Before six lines enter the cable chain of a wafer robot's lift, something must hold them side by side on an upright strip. That is this part. They run vertically there, and the cables' plugs are already on.

All places count from an M3 thread in the strip's face:
- Strip: from 23 mm in front of the thread to 17 mm behind it.
- Lines, from front to rear: sensor cable 4.5 mm, vacuum hose 4 mm, two encoder cables 4.4 mm, two motor power cables 5.7 mm. Keep power apart from the encoders. The hose must not be squeezed.
- Lift carriage: passes 8.8 mm off the face, from 16 mm behind the thread.
- Sheet guard: begins 5 mm above the thread and 6 mm behind it, 6 mm off the face.

The chain's own brackets clamp the lines, so the load is only their springiness. The air is ISO class 3. We build 200 robots a year, with one of these in each.

With plugs on, no cable can be threaded through a hole. Each line gets a keyhole that is open toward the strip. The round part has the line's own diameter, so it holds without squeezing, and the mouth is 0.8 mm narrower, so the line snaps in and stays while the comb is brought to its seat. Screwing the comb down on its open side then backs the mouths with the strip. The front one lies partly past the strip's edge, but the 2.4 mm left open won't pass the 4.5 mm cable.

The single countersunk M3 stands between encoders and power, and its block keeps them 8 mm apart. Elsewhere 1.5 mm walls are enough, which gives a length of 45.7 mm.

All lines have their middles 3 mm off the strip, so the thickest just clears it by 0.15 mm. The comb is 7.5 mm high, which leaves 1.3 mm to the carriage. Along the lines it measures 8 mm and so ends 1 mm below the guard.

Acetal gives a little when a line snaps in, and is kind to the jackets. Outline and keyholes are milled from plate, which needs no mould for 200 a year.

The model, in CadQuery:

```python
"""Head comb, drawn lying on its open side.

The origin is the thread's place in the strip's face; x runs to the rear, z off the strip, and the lines run along y."""

import cadquery as cq

CLEAR = {2.5: 2.9, 3: 3.4, 4: 4.5, 5: 5.5, 6: 6.6, 8: 9}
SINK = 2.24  # head of ISO 10642, in diameters
POWER_D = 5.7
ENCODER_D = 4.4
TRUNK_D = 4.5
HOSE_D = 4
COMB_W, COMB_H, COMB_AXIS, COMB_WEB, COMB_LIP = 8, 7.5, 3, 1.5, 0.4
WAY_W = {"power": POWER_D, "encoder": ENCODER_D, "trunk": TRUNK_D, "hose": HOSE_D, "screw": 5}
COMBS = {"Band comb": ("reach encoder", "rotation encoder", "reach power", "rotation power", "screw"),
         "Head comb": ("trunk", "hose", "reach encoder", "rotation encoder", "screw", "reach power", "rotation power"),
         "Deck comb": ("screw", "hose", "rotation encoder", "rotation power"),
         "Twin comb": ("lift encoder", "screw", "lift power")}  # what lies side by side in each


def countersink(workplane, m):
    """For ISO 10642 heads."""
    return workplane.cskHole(CLEAR[m], SINK * m, 90)


def comb_ways(comb):
    """Each line's place from the comb's screw, and its diameter."""
    widths = [WAY_W[name.split()[-1]] for name in COMBS[comb]]
    middles = {name: sum(widths[:k]) + k * COMB_WEB + widths[k] / 2 for k, name in enumerate(COMBS[comb])}
    return {name: (x - middles["screw"], d) for (name, x), d in zip(middles.items(), widths)}


def comb_ends(name):
    edges = [x + s * (d / 2 + COMB_WEB) for x, d in comb_ways(name).values() for s in (-1, 1)]
    return min(edges), max(edges)


def cable_comb(name):
    """Each line snaps into a keyhole of its own size; the comb is then screwed down on that side"""
    start, end = comb_ends(name)
    comb = cq.Workplane("XY", origin=(start, 0, 0)).box(
        end - start, COMB_W, COMB_H, centered=(False, True, False)
    )
    for x, d in (way for line, way in comb_ways(name).items() if line != "screw"):
        keyhole = (
            cq.Workplane("XZ", origin=(x, 0, COMB_AXIS))
            .circle(d / 2)
            .extrude(COMB_W / 2, both=True)
            .moveTo(0, -COMB_AXIS / 2)
            .rect(d - 2 * COMB_LIP, COMB_AXIS)
            .extrude(COMB_W / 2, both=True)
        )
        comb = comb.cut(keyhole)
    return countersink(comb.faces(">Z").workplane(origin=(0, 0, COMB_H)), 3)


def make_head_comb():
    return cable_comb("Head comb")


result = make_head_comb()
```
